- Blade of a water turbine that drives a pool cleaner. A jet pushes it round; debris must be able to fold it out of the way, and the jet must open it again.
- Datum: the rotor's axis. Six vanes pivot at R19, 60° apart, between flanges 40 mm apart.
- From each flange a fixed pin, 6 mm long, 3.3 mm at its tip and 3.4 mm at its root, enters the vane.
- Radial ribs, 2.4 mm thick at the flanges and 2.0 mm midway, run out to R20 halfway between the pivots.
- Open, the tip may reach R38. The chamber's passage wall is at R46, and 15 mm debris has to pass with a few millimetres to spare.
- Worst load: 0.15 N·m on one vane, with the jet at R28, so 5.4 N.
- Sandy, chlorinated water; 120,000 a year.

To pass 15 mm with margin, the tip must fold well inside R31. A blade about 20 mm long that turns 62° brings it to R26 and leaves 20 mm.

No extra stop is needed. A heel, which reaches 9.5 mm from the pivot, points inward between two of the rotor's ribs: it rests on one when open and on the other when folded. The heel thickens toward the middle as the ribs get thinner, so they touch along their length.

- PP weighs almost nothing in water, so the jet needn't lift the vane, and it turns freely on the pins.
- The blade is bowed 2.5 mm to catch the jet, and 2.6 mm thick at mid-length, 2.2 mm at the ends. Bending is 5.4 × 9 / (39.4 × 2.2² / 6) = 1.5 MPa.
- The bore has about 0.3 mm of play on the pins, for sand.
- The ends stand 0.3 mm off the flanges.

It is injection moulded, parted at mid-length, with a core pin from each end.

The model, in FreeCAD:

```python
"""Vane."""

import math
import FreeCAD as App
import Part
from FreeCAD import Vector

DRAFT = 0.6
SLOPE = math.tan(math.radians(DRAFT))


def polar(centre, radius, angle):
    a = math.radians(angle)
    return centre + Vector(radius * math.cos(a), radius * math.sin(a), 0)


def heading(start, end):
    return math.degrees(math.atan2(end.y - start.y, end.x - start.x))


ROTOR_R = 38
ROTOR_HALF = 22
ROTOR_FLANGE = 2
ROTOR_RIB = 2.4
VANES, VANE, VANE_PIVOT, VANE_SWEEP, VANE_BOW, VANE_FOLD = 6, 2.6, 19, 20, 2.5, 62
KNUCKLE = 7.4
VANE_PIN = 3.3
VANE_PLAY = 0.3
ORIGIN = Vector(0, 0, 0)
AXIS = Vector(0, 0, 1)


def placed(shape, position, angle):
    """The shape turned about Z, then moved to the position."""
    shape.Placement = App.Placement(position, App.Rotation(AXIS, angle))
    return shape


def wall(x, half):
    """Cross-section of a wall in XZ, VANE thick at mid-length and narrowing to both ends."""
    wide = VANE / 2
    slim = wide - half * SLOPE
    points = [(x - slim, -half), (x + slim, -half), (x + wide, 0),
              (x + slim, half), (x - slim, half), (x - wide, 0)]
    points = [Vector(px, 0, pz) for px, pz in points]
    return Part.Face(Part.makePolygon(points + points[:1]))


def spindle(radius, half, sweep=360):
    """A round that has its radius at mid-length and narrows to both ends."""
    slim = radius - half * SLOPE
    points = [(0, -half), (slim, -half), (radius, 0), (slim, half), (0, half)]
    points = [Vector(px, 0, pz) for px, pz in points]
    return Part.Face(Part.makePolygon(points + points[:1])).revolve(ORIGIN, AXIS, sweep)


ROTOR_IN = ROTOR_HALF - ROTOR_FLANGE


def make_vane():
    """A scoop on a knuckle, drawn open: X points away from the turbine's axis, and the jet comes from +Y.

    The origin is on the vane's pivot, at mid-length; the turbine's axis is at X = -19."""
    half, sector = ROTOR_IN - VANE_PLAY, 180 / VANES
    tip = polar(Vector(-VANE_PIVOT, 0, 0), ROTOR_R - VANE / 2, VANE_SWEEP)
    room = VANE_PIVOT * math.sin(math.radians(sector)) - (ROTOR_RIB + VANE) / 2 + ROTOR_IN * SLOPE
    reach = room / math.sin(math.radians(sector + VANE_FOLD / 2))
    fold = 180 - VANE_FOLD / 2
    heel = polar(ORIGIN, reach, fold)

    # The scoop follows an arc from the pivot to the tip
    chord = tip.Length
    bend = (chord ** 2 / 4 + VANE_BOW ** 2) / (2 * VANE_BOW)
    spread = math.degrees(math.asin(chord / 2 / bend))
    middle = heading(ORIGIN, tip) - 90
    centre = polar(tip / 2, bend - VANE_BOW, middle + 180)
    scoop = placed(wall(bend, half).revolve(ORIGIN, AXIS, 2 * spread), centre, middle - spread)
    scoop_end = placed(spindle(VANE / 2, half, 180), tip, middle + spread)

    # The heel is a straight wall with a round end
    arm = placed(wall(0, half).extrude(Vector(0, reach, 0)), ORIGIN, fold - 90)
    arm_end = placed(spindle(VANE / 2, half, 180), heel, fold - 90)

    knuckle = placed(spindle(KNUCKLE / 2, half), ORIGIN, fold)
    vane = knuckle.multiFuse([scoop, scoop_end, arm, arm_end]).removeSplitter()

    # Pin holes that widen toward the ends, with a lead-in at each mouth
    radius, lead = VANE_PIN / 2, 0.6
    holes = []
    for way in (1, -1):
        holes.append(Part.makeCone(radius, radius + half * SLOPE, half, ORIGIN, AXIS * way))
        holes.append(Part.makeCone(radius + lead, radius, lead, Vector(0, 0, way * half), AXIS * -way))
    return vane.cut(holes)


result = make_vane()
Part.show(result)
```
